- The job: close the rear of a desktop CNC router, hold the bed's two rods and its motor, and carry the controller during work.
- Datum: x from the middle, z from the table.
- 12 mm rods at x ±60, z 60, removable; up to 110 N each when the cutter's drive stalls.
- Motor on the inner face, axis x 0, z 56; M3 screws at (-15.5, 40.5) and (15.5, 71.5); 130 N thrust.
- Side walls: x 163 to 175, ending against the inner face, but lapping over this part from z 352 to 372. Floor: z 15 to 27, entering 3.8 mm. Roof: underside z 372, held by two screws down into this part's top edge at x ±58.3. The deck of an electronics bay needs a 3 mm groove across the inner face at z 167.
- The controller, 185 wide and 44 high, leaves rearward from a bed at z 79. It then hangs outside on screws at x -120 and 2, z 363, facing a 6 x 3 magnet at x -33.
- Supply socket: 16 mm, thread 9 mm long, nut 4 mm thick.
- Two 8 mm looms run outside at z 150.
- Hands must reach the carriage from behind, z 180 to 290.
- Yearly need: 20.

Openings decide this panel; the rest is left solid for the joints. It is 12 mm plywood, drilled outside, then routed inside.

- **Lower window:** 280 x 61 mm from z 81. The controller is lifted 2 mm over the sill and passes with room for its leads.
- **Upper window:** z 179 to 345, for hands. Between the two stays a 37 mm rail for the loom clips, and above them a head for the hanger screws and the magnet's 3 mm deep seat.
- **Rods:** blind 11.8 mm seats, 8 mm deep, with 5 mm drift holes.
- **Socket:** its 9 mm thread cannot clamp 12 mm of wood and a 4 mm nut. A 30 mm well, 8 mm deep, leaves a 4 mm web.
- **Joints:** six countersunk screws enter the side walls' edges, and a 4 mm groove takes the floor. Two tabs rise to z 384 and locate the roof between them.
- **First loom:** it comes through a 14 mm hole.

The part in build123d (millimetres):

```python
"""Back wall, built lying on its outer face: x is the brief's x, y is the brief's z, and z runs from the outer face (0) to the inner face (12)."""

from math import sqrt
from build123d import *

PLY = 12
CORNER = 2.2  # inside corners and dog-bone reliefs, for a 4 mm cutter
ROUND = 3
PLAY = 0.1  # of a glued housing
HOUSING_DEPTH = 4
REBATE, REBATE_DEPTH, REBATE_CORNER = 6, 3, 4.2
GROOVE, GROOVE_DEPTH = 3, 2.5
PILOT = 2.1
CLEAR_M3 = 3.4
SINK = 6
PILOT_DEPTH = 18
WIDTH, DEPTH, HEIGHT = 350, 360, 384
OUTER, INNER, REAR, EAVES = WIDTH / 2, WIDTH / 2 - PLY, DEPTH - PLY, HEIGHT - PLY
SEAM = OUTER - PLY / 2
FLOOR_TOP = 27
FOOT, ARCH = 40, 6
BUFFER = 3  # height of the rubber feet under the side walls
BACK_TAB, BACK_SHOULDER = (87.5, 128, 138), EAVES + 3
FINGER_FOOT = EAVES - 20  # of the finger with which a side laps the back wall
TOP_SCREW_X = WIDTH / 6
TOP_RECESS_DEPTH = 3
WINDOW_WIDTH, WINDOWS = 280, ((81, 142), (179, 345))
BACK_SCREW_Z = (45, 190, 335)
DECK_Z = 167
INLET_AT, INLET_D, INLET_WELL, WELL_DEPTH = (-115, 50), 16, 30, 8
ROD_D = 12
ROD_SEAT, ROD_PRESS = 8, 0.2
LEAD_IN = 1
DRIFT_HOLE = 5  # a drift through it drives a rod out of its blind seat
MOTOR_LENGTH = 40
MOTOR_HOLES = 31
MOTOR_MOUNTS = [(side * MOTOR_HOLES / 2, side * MOTOR_HOLES / 2) for side in (-1, 1)]
SMALL_PILOT_DEPTH = 9.5
Y_ROD_X, Y_ROD_Z, Y_SCREW_Z = 60, 60, 56
X_SCREW = (248, 168)
CARRIAGE_X = -30
SHELF_Z = 193
Z_SCREW = (-12, 266)
KEYHOLES = [(8, 6), (130, 6)]
HOME_AT = (-128, 369)
MAGNET = (6, 3)
MAGNET_AT = (95, 6)
LOOM = 8
LOOM_WAY, LOOM_WAY_AT = 14, (-148, 50)
LOOM_CLIPS_AT = [(-125, 150), (5, 150)]
CLIP_REACH = 6
UP, DOWN, RIGHT, LEFT, BACKWARD, FORWARD = (0, 0, 1), (0, 0, -1), (1, 0, 0), (-1, 0, 0), (0, 1, 0), (0, -1, 0)
SIDES = (-1, 1)


def place(origin, z=UP, x=None):
    """A location at origin whose z axis points along z."""
    return Location(Plane(origin, x_dir=x or (BACKWARD if z[0] else RIGHT), z_dir=z))


def spot(location, x=0, y=0, z=0):
    """A point of a placed piece, in the frame that the piece is placed in."""
    return tuple(round(v, 3) for v in (location * Pos(x, y, z)).position)


BACK_WALL = place((0, DEPTH, 0), FORWARD)
HOME = place((HOME_AT[0], DEPTH, HOME_AT[1]), BACKWARD)
LOOM_CLIPS = [place((x, DEPTH, z), BACKWARD, LEFT) for x, z in LOOM_CLIPS_AT]


def clip_eye(bore):
    return 0, bore / 2 + CLIP_REACH


MOTORS = [
    place((-INNER + MOTOR_LENGTH, *X_SCREW), RIGHT),
    place((0, REAR - MOTOR_LENGTH, Y_SCREW_Z), FORWARD, LEFT),
    place((CARRIAGE_X + Z_SCREW[0], Z_SCREW[1], SHELF_Z + PLY + MOTOR_LENGTH)),
]


def holes_for(panel, parts, points):
    """Where the fixing points of placed parts fall on a placed panel."""
    return [spot(panel.inverse() * part, *point)[:2] for part in parts for point in points]


def outline(*corners):
    """A closed sketch through corners (x, y) or (x, y, radius), anticlockwise."""
    with BuildSketch() as sketch:
        Polygon(*[corner[:2] for corner in corners], align=None)
        for x, y, radius in (corner for corner in corners if len(corner) == 3):
            fillet(sketch.vertices().sort_by_distance((x, y, 0))[0], radius)
    return sketch.sketch


def symmetric(*half):
    """The corners of an outline's right half, followed by those of its left."""
    return [*half, *[(-x, *rest) for x, *rest in reversed(half) if x]]


def dogbones(*corners):
    """Reliefs at inside corners (x, y, dx, dy); dx and dy point into the open."""
    step = CORNER / sqrt(2) - 0.05
    with BuildSketch() as sketch:
        with Locations([(x + dx * step, y + dy * step) for x, y, dx, dy in corners]):
            Circle(CORNER)
    return sketch.sketch


def rounded(points, width, height, radius=ROUND + 0.2):
    with BuildSketch() as sketch:
        with Locations(points):
            RectangleRounded(width, height, radius)
    return sketch.sketch


def slots(lines, width):
    with BuildSketch() as sketch:
        for start, end in lines:
            SlotArc(Edge.make_line(start, end), width)
    return sketch.sketch


def pocket(sketch, depth=PLY, under=False):
    """Sinks a sketch into the upper face of the panel being built, or into its underside."""
    extrude(Pos(Z=0 if under else PLY - depth) * sketch, depth, dir=UP, mode=Mode.SUBTRACT)


def drill(points, diameter, depth=PLY, under=False):
    with Locations([(x, y, 0 if under else PLY) for x, y in points]):
        Hole(diameter / 2, depth)


def countersink(points, under=False, below=0, hole=CLEAR_M3, rim=SINK, depth=PLY):
    with Locations([place((x, y, below), DOWN) if under else Pos(x, y, PLY - below) for x, y in points]):
        CounterSinkHole(hole / 2, rim / 2, depth, 90)


def rod_seat(points, diameter, depth=PLY, under=False, lead_in=LEAD_IN):
    """A press fit with a lead-in."""
    countersink(points, under, hole=diameter - ROD_PRESS, rim=diameter - ROD_PRESS + 2 * lead_in, depth=depth)


def drill_edge(points, outward, diameter=PILOT, depth=PILOT_DEPTH):
    with Locations([place((x, y, PLY / 2), outward) for x, y in points]):
        Hole(diameter / 2, depth)


def arch(start, end):
    """Corners of the relief that leaves a foot at each end of a wall."""
    return [(start, BUFFER), (start + ARCH, ARCH, ARCH), (end - ARCH, ARCH, ARCH), (end, BUFFER)]


def floor_housing(middle, length):
    return rounded([(middle, FLOOR_TOP - PLY / 2 + PLAY / 2)], length, PLY + PLAY, REBATE_CORNER)


def end_housing():
    return floor_housing(0, 2 * (INNER + HOUSING_DEPTH + REBATE_CORNER))


def window(k, margin=0):
    low, high = WINDOWS[k]
    return rounded([(0, (low + high) / 2)], WINDOW_WIDTH + 2 * margin, high - low + 2 * margin, 8 + margin)


BACK_GROOVES = [((-INNER, DECK_Z), (INNER, DECK_Z))]
BACK_SCREWS = [(side * SEAM, z) for side in SIDES for z in BACK_SCREW_Z]

with BuildPart() as wall:
    extrude(outline(*symmetric(
        *arch(FOOT - OUTER, OUTER - FOOT)[2:], (OUTER, BUFFER), (OUTER, FINGER_FOOT - PLAY), (INNER, FINGER_FOOT - PLAY), (INNER, BACK_SHOULDER),
        (BACK_TAB[2], BACK_SHOULDER, 8), (BACK_TAB[1], HEIGHT, 8), (BACK_TAB[0], HEIGHT), (BACK_TAB[0], EAVES))), PLY)
    pocket(dogbones(*[corner for side in SIDES for corner in ((side * BACK_TAB[0], EAVES, -side, 1), (side * INNER, FINGER_FOOT - PLAY, side, 1))]))
    for k in range(len(WINDOWS)):
        pocket(window(k))
        pocket(window(k, REBATE), REBATE_DEPTH)
    pocket(end_housing(), HOUSING_DEPTH)
    pocket(slots(BACK_GROOVES, GROOVE), GROOVE_DEPTH)
    rod_seat([(side * Y_ROD_X, Y_ROD_Z) for side in SIDES], ROD_D, ROD_SEAT)  # blind
    drill([(side * Y_ROD_X, Y_ROD_Z) for side in SIDES], DRIFT_HOLE)
    drill(holes_for(BACK_WALL, MOTORS[1:2], MOTOR_MOUNTS), CLEAR_M3)  # NEMA 17
    drill([INLET_AT], INLET_D + 0.2)
    drill([INLET_AT], INLET_WELL, WELL_DEPTH)
    drill([LOOM_WAY_AT], LOOM_WAY)
    drill(holes_for(BACK_WALL, LOOM_CLIPS, [clip_eye(LOOM)]) + holes_for(BACK_WALL, [HOME], KEYHOLES), PILOT, SMALL_PILOT_DEPTH, under=True)
    drill(holes_for(BACK_WALL, [HOME], [MAGNET_AT]), MAGNET[0] + PLAY, MAGNET[1], under=True)
    countersink(BACK_SCREWS, under=True)
    drill_edge([(side * TOP_SCREW_X, EAVES) for side in SIDES], BACKWARD, depth=PILOT_DEPTH + TOP_RECESS_DEPTH)

result = wall.part
```
